Two parallel circuit boards exchange signals through a plug-in pair. This is the pin half, on the lower board. Heights are from that board's upper face.

- Own board: 1.6 mm thick, two rows of 32 holes, 1.0 mm diameter, 2.54 mm pitch both ways; soldered.
- Upper board: its underside is at 10 mm, held there by snap-in spacers on the lower board. Their tapered noses enter 3 mm holes in the upper board; they reach 15.7 mm and are 2.35 mm thick at 15.1.
- Mating socket: 5.08 × 81.28 mm, hanging down to 2.9 mm. Its 0.64 mm square ways are open from below and end at 9.5 mm.
- The socket is pressed on by hand, partly out of sight, so it needs guiding and the pins need protection.
- A 35 × 7.5 mm label goes on one long side, near an end.
- Logic signals only, next to power electronics; flame-retardant; air up to 50 °C.
- 1,500 a year.

Blind mating calls for a shroud round the pins. A moulded body in glass-filled, flame-retardant PBT withstands soldering and keeps 64 pins in line. At this volume I take a catalogue moulding rather than pay for a tool.

The body is 8.6 mm wide, 86.4 long and 9.2 high, which leaves 0.8 mm under the upper board. Walls of 1.1 mm leave a 6.4 mm wide cavity, 0.66 mm clear on each side of the socket. At each end 1.44 mm is clear, over half a pitch, so the shroud finds the socket but can't line up the pins lengthwise. The spacers do that: when the pins meet the socket, the upper board is at 15.1 mm and the noses are 0.6 mm into its holes, which leaves 0.33 mm each way for the socket's lead-ins. The floor is at 2.5 mm, 0.4 below the socket, so the spacers and not the connector set the board gap.

The 0.64 mm square pins end at 8 mm: 5.1 mm inside the socket and 1.2 below the rim, where a hand can't easily bend them. Their 3 mm tails pass the board by 1.4 for soldering.

The end walls and two outside ribs stand 0.4 mm proud. Between one end and the middle rib, 41 mm of flat side takes the label.

The part in CadQuery (millimetres):

```python
"""Signal header. Shrouded two-row header, 2.54 pitch."""

import cadquery as cq

PITCH = 2.54
PIN = 0.64
PIN_TAIL = 3
SIGNAL_ROWS = 32
HEADER_W, HEADER_H, HEADER_FLOOR = 8.6, 9.2, 2.5
STANDING = (True, True, False)
rows = SIGNAL_ROWS
ribs = (0, 20)

length, wall = (rows + 2) * PITCH, 1.1
header = (
    cq.Workplane("XY")
    .box(HEADER_W, length, HEADER_H, centered=STANDING)
    .pushPoints([(0, y) for y in ((wall - length) / 2, *ribs, (length - wall) / 2)])
    .box(HEADER_W + 0.8, wall, HEADER_H, centered=STANDING)
)
cavity = cq.Workplane("XY", origin=(0, 0, HEADER_FLOOR)).box(
    HEADER_W - 2 * wall, length - 2 * wall, HEADER_H, centered=STANDING
)
pins = (
    cq.Workplane("XY", origin=(0, 0, -PIN_TAIL))
    .rarray(PITCH, PITCH, 2, rows)
    .rect(PIN, PIN)
    .extrude(PIN_TAIL + 8)
)

result = header.cut(cavity).union(pins)
```
